A belt pulley tilts a humanoid's foot fore and aft. This part joins the pulley to the ankle and carries the ankle's outer end.

- Datum: x runs outward along the pitch axis from the middle of the ankle.
- Inner end: a servo's flat side at x = 27, with M3 threads 7 mm deep at ±6 and ±18 mm along the foot and ±18 mm in height.
- Pulley: 17 mm bore starting at x = 44, with a keyway for a 5 × 5 × 22 mm key centred at x = 57. The belt's middle is at x = 69.
- Outer end: a ball bearing 15 × 28 × 7 mm, from x = 70 to 77. Its shoulder may be 18.5 mm across at most.
- Torque 32 N m rated, 52 N m peak, reversing over ±50°. Belt pull up to 1,310 N.
- Every gram at the ankle is swung with each step.
- Yearly need: 24.

The part takes torque from a key and hands it to a bolted face, so it is a flange and a stepped shaft in one, turned from 7075 to keep the swinging foot light.

The weakest place is the keyway. Counting only the 14 mm left beneath it, 52 N m gives 16 × 52,000 / (π × 14³) = 97 MPa in shear. The key presses with 52 / 0.0085 = 6,100 N on about 17 × 2.6 mm, or 140 MPa. 7075 bears both.

The flange is 60 mm across and 6 mm thick, to reach all eight threads. Its M3 screws are countersunk. At 1,700 N each, a friction of 0.2 and 22 mm mean radius they hold 60 N m.

A 22 mm neck with a 2 mm fillet runs to x = 44, where its step stops the pulley. The pulley's seat is 16.97 mm. At x = 70 it drops to the 15 mm journal, and that step is the bearing's shoulder. The belt runs only 4.5 mm from the bearing's middle, so it hardly bends the shaft.

The part in build123d (millimetres):

```python
"""Ankle shaft. z here is the brief's x, from the same origin; x lies along the foot and y is the height."""

import math
from collections import namedtuple
from build123d import *

X = Vector(1, 0, 0)
Z = Vector(0, 0, 1)
UP = (Align.CENTER, Align.CENTER, Align.MIN)
DOWN = (Align.CENTER, Align.CENTER, Align.MAX)


def rounded(corners, radius=0):
    """The face inside corners (u, v) or (u, v, radius)."""
    runs = []
    for before, corner, after in zip([corners[-1], *corners], corners, [*corners[1:], corners[0]]):
        at, r = Vector(corner[:2]), corner[2] if len(corner) > 2 else radius
        back, on = (Vector(before[:2]) - at).normalized(), (Vector(after[:2]) - at).normalized()
        half = math.radians(back.get_angle(on)) / 2
        crown = at + (back + on).normalized() * r * (1 / math.sin(half) - 1) if r else at
        runs.append((at + back * r / math.tan(half), crown, at + on * r / math.tan(half)))
    edges = [Edge.make_three_point_arc(*run) for run in runs if (run[0] - run[2]).length > 1e-6]
    edges += [Edge.make_line(a[2], b[0]) for a, b in zip(runs, [*runs[1:], runs[0]]) if (a[2] - b[0]).length > 1e-6]
    face = Face(Wire(edges))
    return face if face.normal_at().Z > 0 else -face


def turned(profile):
    """Revolves a half section of (radius, z) about z."""
    revolve(Plane.XZ * rounded(profile), Axis.Z)


CLEARANCE = {2.5: 2.9, 3: 3.4, 4: 4.5, 5: 5.5, 6: 6.6}
COUNTERBORE = {2.5: 5.1, 3: 6.2, 4: 7.6, 5: 9.2}
SUNK_HEAD = 6.72  # ISO 10642 M3
Screws = namedtuple("Screws", "d length grip out seats head lock", defaults=["Cap", "thread lock"])


def seats_of(screws, depth=0):
    return [Plane(Vector(p) - screws.out * depth, z_dir=screws.out).location for p in screws.seats]


def clear(*sets, sunk=0):
    """Clearance holes; sunk is the depth of a counterbore over the seat."""
    for screws in sets:
        with Locations(*seats_of(screws)):
            Cylinder(CLEARANCE[screws.d] / 2, screws.grip, align=DOWN, mode=Mode.SUBTRACT)
            if sunk:
                Cylinder(COUNTERBORE[screws.d] / 2, sunk, align=UP, mode=Mode.SUBTRACT)
            if screws.head == "Countersunk":
                Cone(0, SUNK_HEAD / 2, SUNK_HEAD / 2, align=DOWN, mode=Mode.SUBTRACT)


BIG = 27
BIG_ROW = 18
BIG_STATIONS = (7, 32, 43, 55, 67, 79, 91)  # rows of side holes, from the horn face
BALL_BORE = 15
Ball = namedtuple("Ball", "name d wide split shoulder relief bore", defaults=[BALL_BORE])
MAIN = Ball("Main bearing", 28, 7, 19.2, 18.5, 24.5)
BALL_JOURNAL = BALL_BORE + 0.002
MITRE_BACK = 42
ROLL_HORN_Y = -61
SHAFT_FIT = 0.03
SHIN_IN = MITRE_BACK
SHIN_PLATE = 5
SHIN_OUT = SHIN_IN + SHIN_PLATE
OUTRIGGER_GAP = 30
OUTRIGGER_X = SHIN_OUT + OUTRIGGER_GAP
SHAFT_D = 22
SHAFT_SEAT = 17
PULLEY_HUB_X = 44
KEY_WIDE, KEY_LONG, KEY_SUNK, KEY_X = 5, 22, 3, 57  # DIN 6885 A
SHAFT_FLANGE, SHAFT_FLANGE_D = 6, 60
SHAFT_SCREWS = Screws(3, 12, SHAFT_FLANGE, Z, [(ROLL_HORN_Y + BIG_STATIONS[k], z, BIG + SHAFT_FLANGE) for k in (2, 3, 4, 5) for z in (-BIG_ROW, BIG_ROW)], "Countersunk")

seat, journal, end = (SHAFT_SEAT - SHAFT_FIT) / 2, BALL_JOURNAL / 2, OUTRIGGER_X
with BuildPart() as shaft:
    turned([(0, BIG), (SHAFT_FLANGE_D / 2, BIG), (SHAFT_FLANGE_D / 2, BIG + SHAFT_FLANGE), (SHAFT_D / 2, BIG + SHAFT_FLANGE, 2), (SHAFT_D / 2, PULLEY_HUB_X), (seat, PULLEY_HUB_X),
            (seat, end - MAIN.wide - 0.3), (seat - 0.3, end - MAIN.wide), (journal, end - MAIN.wide), (journal, end - 0.5), (journal - 0.5, end), (0, end)])
    with BuildSketch(Plane((SHAFT_SEAT / 2 - KEY_SUNK, 0, KEY_X), Z, X)):
        SlotOverall(KEY_LONG, KEY_WIDE)
    extrude(amount=2 * KEY_SUNK, mode=Mode.SUBTRACT)
    clear(SHAFT_SCREWS)

result = shaft.part
```
